Design the turning body of a bicycle front hub, which joins 20 spokes to two bearings; 50,000 are needed a year, at low metal cost and no more than 32 g each. From its mid-plane, the bearings' outer rings (17 mm outside, 15 mm inside, 5 mm wide) have their inner faces at 32.48 mm each way, an 11.5 mm axle stands still between them, and a fixed 18 mm cap rim lies from 38.2 to 39 mm and needs a close, rubbing-free gap against spray. Ten elbowed spokes a side, 2 mm thick or bladed to 2.8 x 0.9 mm, alternate left and right and pull 1,000 N each, radially or crossed; the two sets must be at least 58 mm apart and stay inside 38 mm from the mid-plane.

Two wide flanges on a thin barrel suit upsetting: a 25 mm bar of 6061 is forged to a solid spool, aged to T6, then turned and bored. It starts with 150 g of metal, where 40 mm bar would need about 265 g.

The flanges are 39 mm across, 3 mm thick and 65 mm apart between middles. Their 2.5 mm holes lie on a 30 mm circle, half a pitch apart from side to side. A 1.2 mm notch toward the axis, away from the spoke's pull, lets the blade through. The inner countersinks lean 9 degrees so that their tool passes the other flange.

The seats are 16.97 mm, tight enough to allow for spokes stretching them. Their shoulders reach in to the 14 mm bore, which clears the axle by 1.25 mm a side. An 18.5 mm mouth leaves 0.25 mm round the cap's rim. The outside is anodised, with the seats masked.

CAD program (CadQuery, mm):

```python
"""Shell."""

from math import radians, tan
import cadquery as cq

SPOKE_HOLE_D = 2.5
BEARING_D = 17
BEARING_W = 5
BEARING_EDGE_R = 0.2
SHOULDER_Z = 32.5  # inner face of each bearing's inner ring, on the axle's shoulder
BEARING_OUT_Z = SHOULDER_Z + BEARING_W
BARREL_D, BARREL_BLEND_R = 16.5, 3
FLANGE_D, FLANGE_T, FLANGE_EDGE_R = 39, 3, 1
FLANGE_IN_Z = 31
FLANGE_OUT_Z = FLANGE_IN_Z + FLANGE_T
BOSS_ROOT_D, BOSS_END_D, BOSS_BLEND_R, BOSS_END_Z = 21.5, 19.5, 2, 39
MOUTH_D = 18.5
MOUTH_DEPTH = 0.9  # straight round the cap's rim, then a chamfer leads into the bearing seat
SHELL_BORE = 14
SEAT_D = BEARING_D - 0.03  # press fit on the 689 outer ring that still grips when radial spokes widen it by 0.014
CLAMP_ALLOWANCE = 0.04  # the axle's shoulders are so much further apart than the shell's until the skewer shortens it
SEAT_FLOOR_Z = SHOULDER_Z - CLAMP_ALLOWANCE / 2
TOOL_R = 0.2  # corners at the seat floors and outer edges of the two ends
HOLES, HOLE_CIRCLE_D, COUNTERSINK_D = 10, 30, 3.6
HOLE_PITCH = 360 / HOLES
FLANGES = ((1, HOLE_PITCH / 2), (-1, 0))  # side, angle of the first hole
NOTCH_W, NOTCH_REACH = 1.2, 2.3
COUNTERSINK_LEAN = 9  # the inner countersinks lean outward, so that their tool passes the other flange's rim
COUNTERSINK_SHIFT = COUNTERSINK_D / 2 * tan(radians(COUNTERSINK_LEAN))  # toward the axis, which centres their edge on the hole
SHELL_OUTSIDE = [
    (BARREL_D / 2, FLANGE_IN_Z, BARREL_BLEND_R),
    (FLANGE_D / 2, FLANGE_IN_Z, FLANGE_EDGE_R),
    (FLANGE_D / 2, FLANGE_OUT_Z, FLANGE_EDGE_R),
    (BOSS_ROOT_D / 2, FLANGE_OUT_Z, BOSS_BLEND_R),
    (BOSS_END_D / 2, BOSS_END_Z, TOOL_R),
]
SHELL_INSIDE = [
    (SHELL_BORE / 2, SEAT_FLOOR_Z, 0),
    (SEAT_D / 2, SEAT_FLOOR_Z, TOOL_R),
    (SEAT_D / 2, BEARING_OUT_Z - BEARING_EDGE_R, 0),
    (MOUTH_D / 2, BOSS_END_Z - MOUTH_DEPTH, 0),
    (MOUTH_D / 2, BOSS_END_Z, 0),
]


def section(outside, inside):
    """The face between two rows of corners, with their radii, and its mirror image below."""
    upper = outside + inside[::-1]
    corners = upper + [(r, -z, radius) for r, z, radius in reversed(upper)]
    points = [(r, z) for r, z, _ in corners]
    sketch = cq.Sketch().polygon(points + points[:1])
    for r, z, radius in corners:
        if radius:
            sketch.reset().vertices(cq.selectors.NearestToPointSelector((r, z, 0))).fillet(radius)
    return sketch.reset()


shell = (
    cq.Workplane("XZ")
    .placeSketch(section(SHELL_OUTSIDE, SHELL_INSIDE))
    .revolve(360, (0, 0, 0), (0, 1, 0))
)

countersink = cq.Solid.makeCone(
    COUNTERSINK_D / 2 - 1, COUNTERSINK_D / 2 + 1, 2, pnt=cq.Vector(0, 0, -1)
)  # 90 degrees, 1 to each side of the face

for side, start in FLANGES:
    flange = cq.Workplane("XY", origin=(0, 0, side * FLANGE_IN_Z))
    holes = (
        flange.polarArray(HOLE_CIRCLE_D / 2, start, 360, HOLES)
        .circle(SPOKE_HOLE_D / 2)
        .extrude(side * FLANGE_T)
    )
    notches = (
        flange.polarArray((HOLE_CIRCLE_D - NOTCH_REACH) / 2, start, 360, HOLES)
        .slot2D(NOTCH_REACH, NOTCH_W)
        .extrude(side * FLANGE_T)
    )
    shell = shell.cut(holes).cut(notches)

    outer = cq.Location((0, 0, side * FLANGE_OUT_Z), (1, 0, 0), 90 - side * 90)
    inner = cq.Location(
        (-COUNTERSINK_SHIFT, 0, side * FLANGE_IN_Z), (1, 0, 0), 90 + side * 90
    ) * cq.Location((0, 0, 0), (0, 1, 0), COUNTERSINK_LEAN)
    for face in (outer, inner):
        tool = countersink.moved(face)
        shell = shell.cut(
            cq.Workplane("XY")
            .polarArray(HOLE_CIRCLE_D / 2, start, 360, HOLES)
            .eachpoint(lambda hole: tool.moved(hole))
        )

result = shell
```
